The visible moving slide of a dispensing head travels 100 mm up and down, carries the tool bar and keeps hands off the ball screw. Datum: screw axis, h up from the tool bar's underside; mm.
- Nut carrier: front face 17 ahead of the axis, 49 wide, h168–196; M4 x±20, h174/190; 4 mm dowels x±20, h182, standing out 4. Its back plate, 64 wide, h150–213, starts 14.5 behind the axis.
- Tool bar: 52.5 wide, h0–10, from 12 behind to 34 ahead; M4 in its ends, h5, 9 ahead and 4 behind.
- Spring posts: M4, seated on x±30, h18, 4 behind.
- A fixed bearing block stands inside the slide's path: 34 wide from 15 ahead of the axis, widening from 15 behind the axis; h23–33 with the slide up.
- Springs leave x±33 free; the head cover's inside is 24.8 ahead.
- Load: 50 N tool on the bar's front.
- 300 a year.

The slide has to pass round a fixed bearing block, cover the screw on three sides and carry the tool. A U-channel does all three, and one section along the whole length makes it an extrusion: 6063-T6, 60 x 35 mm with 4 mm walls, cut to 198 mm and anodised black.

Its sides clear the springs by 3 mm. The front clears the head cover by 3.8 mm, which leaves room for low screw heads. The rear edges end 14 mm behind the axis, 1 mm short of the block's wide part and 0.5 mm short of the nut carrier's back plate.

Extruded walls aren't accurate enough to place a tool, so the bar's seat is milled to 52.6 mm between them, leaving 3.7 mm of wall. The front wall is notched 10 mm high at the bottom, and the bar comes out there. Screws through both sides hold it.

At the top, a dowel hole and a slot fix the slide on the nut carrier, with four screws beside them.

The model, in CadQuery:

```python
"""Z slide. Black channel that shuts in the screw; the tool bar comes out under its front.

The screw axis is at x = 0, y = -64, and the front faces -y; h0, the tool bar's underside, is z = 362.
"""

import cadquery as cq

SIDES = (-1, 1)
CLEAR = {3: 3.4, 4: 4.5, 5: 5.5, 6: 6.6}
DOWEL_FIT, DOWEL_SLOT = 0.02, 1  # tight in its seat and free in its hole; the second of a pair goes into a slot
NUT_Z = 544
SLIDE_W, SLIDE_D, SLIDE_WALL, SLIDE_FRONT, SLIDE_TOP, SLIDE_NOTCH = 60, 35, 4, -85, 560, 5.5
SLIDE_SCREWS = [(a * 20, NUT_Z + b * 8) for a in SIDES for b in SIDES]
SLIDE_DOWELS = [(s * 20, NUT_Z) for s in SIDES]
BAR_BOTTOM = 362
BAR_T = 10
BAR_Z = BAR_BOTTOM + BAR_T / 2
BAR_SEAT_W = SLIDE_W - 2 * SLIDE_WALL + 0.6
BAR_SEAT_R = 6
BAR_SCREWS_Y = (-73, -60)
SPRING_Y = -60
SPRING_POSTS_Z = (380, 602)


def bar_seat():
    """Seen from the front; it runs out above the bar."""
    z0, z1 = BAR_BOTTOM - 3 * BAR_SEAT_R, BAR_BOTTOM + BAR_T + BAR_SEAT_R
    return (
        cq.Workplane("XZ", origin=(0, back, (z0 + z1) / 2))
        .rect(BAR_SEAT_W, z1 - z0)
        .extrude(SLIDE_D - SLIDE_NOTCH)
        .edges("|Y")
        .fillet(BAR_SEAT_R)
    )


half, back, wall = SLIDE_W / 2, SLIDE_FRONT + SLIDE_D, SLIDE_WALL
right = [(half, SLIDE_FRONT), (half, back), (half - wall, back), (half - wall, SLIDE_FRONT + wall)]

slide = (
    cq.Workplane("XY", origin=(0, 0, BAR_BOTTOM))
    .polyline(right + [(-x, y) for x, y in right[::-1]])
    .close()
    .extrude(SLIDE_TOP - BAR_BOTTOM)
)
slide = slide.edges("|Z and >>Y[1]").fillet(1)
slide = slide.edges("|Z and <Y").fillet(3)
slide = slide.edges("|Z and >Y").fillet(0.5)

notch = cq.Workplane("XY", origin=(0, SLIDE_FRONT, BAR_BOTTOM)).box(
    SLIDE_W, SLIDE_NOTCH, BAR_T, centered=(True, False, False)
)
slide = slide.cut(notch).cut(bar_seat())

front = cq.Workplane("XZ", origin=(0, SLIDE_FRONT, 0))
dowel = 4 + DOWEL_FIT
slide = slide.copyWorkplane(front).pushPoints(SLIDE_SCREWS).hole(CLEAR[4])
slide = slide.copyWorkplane(front).pushPoints(SLIDE_DOWELS[:1]).cskHole(dowel, dowel + 0.6, 90)
slide = slide.copyWorkplane(front).pushPoints(SLIDE_DOWELS[1:]).slot2D(dowel + DOWEL_SLOT, dowel).cutBlind(-wall)

side = cq.Workplane("YZ", origin=(half, 0, 0))
slide = slide.copyWorkplane(side).pushPoints([(y, BAR_Z) for y in BAR_SCREWS_Y]).hole(CLEAR[4])
slide = slide.copyWorkplane(side).pushPoints([(SPRING_Y, SPRING_POSTS_Z[0])]).hole(4)

result = slide
```
